Each of a floor robot's two idle rear wheels turns on one of these, so 400,000 are needed a year. The wheel's hub has a 2.92 mm bore, 9 mm long, and carries 2.6 N. Measured along the axis from the wheel's middle, the housing supports the pin on both sides between 5.1 and 6.9 mm, in slots 2.9 mm wide that are open downwards; sprung fingers from 8.1 to 11.1 mm keep it in, and the room ends at 12.2 mm. It is pushed in from below with the wheel on it, among damp dust and hair.

A plain pin does this job, since the housing's walls keep it in place endwise. At 2.7 mm it leaves 0.22 mm of play in the hub, so the wheel runs free even with some dirt, and 0.2 mm in the slots.

Bending is slight: 1.3 N × 6 mm = 7.8 N·mm, or 32 × 7.8 / (π × 2.7³) = 4 MPa. Steel is chosen for wear and straightness. C10C wire is cut and headed to shape at this volume, and nickel plated against damp.

The length of 23 mm takes each end 0.4 mm past its finger, so the whole finger holds while the pin is centred, and leaves 0.7 mm to the end of the room. When the pin slides that far, its full diameter still lies on 2.4 mm of the other finger's 3 mm. Chamfers of 0.3 mm help the pin into the hub.

The part in FreeCAD (millimetres):

```python
"""Rear wheel pin, standing with one end on z = 0; the wheel's middle is at z = 11.5."""

import FreeCAD as App
import Part
from FreeCAD import Vector

REAR_PIN_D = 2.7
REAR_PIN_LONG = 23
PIN_CHAMFER = 0.3


def pin_section(d, long):
    """The half section of a pin, with a chamfer at each end."""
    r = d / 2
    corners = [(0, 0), (r - PIN_CHAMFER, 0), (r, PIN_CHAMFER),
               (r, long - PIN_CHAMFER), (r - PIN_CHAMFER, long), (0, long)]
    points = [Vector(x, 0, z) for x, z in corners]
    return Part.Face(Part.makePolygon(points + points[:1]))


pin = pin_section(REAR_PIN_D, REAR_PIN_LONG).revolve(Vector(0, 0, 0), Vector(0, 0, 1), 360)

result = pin
Part.show(result)
```
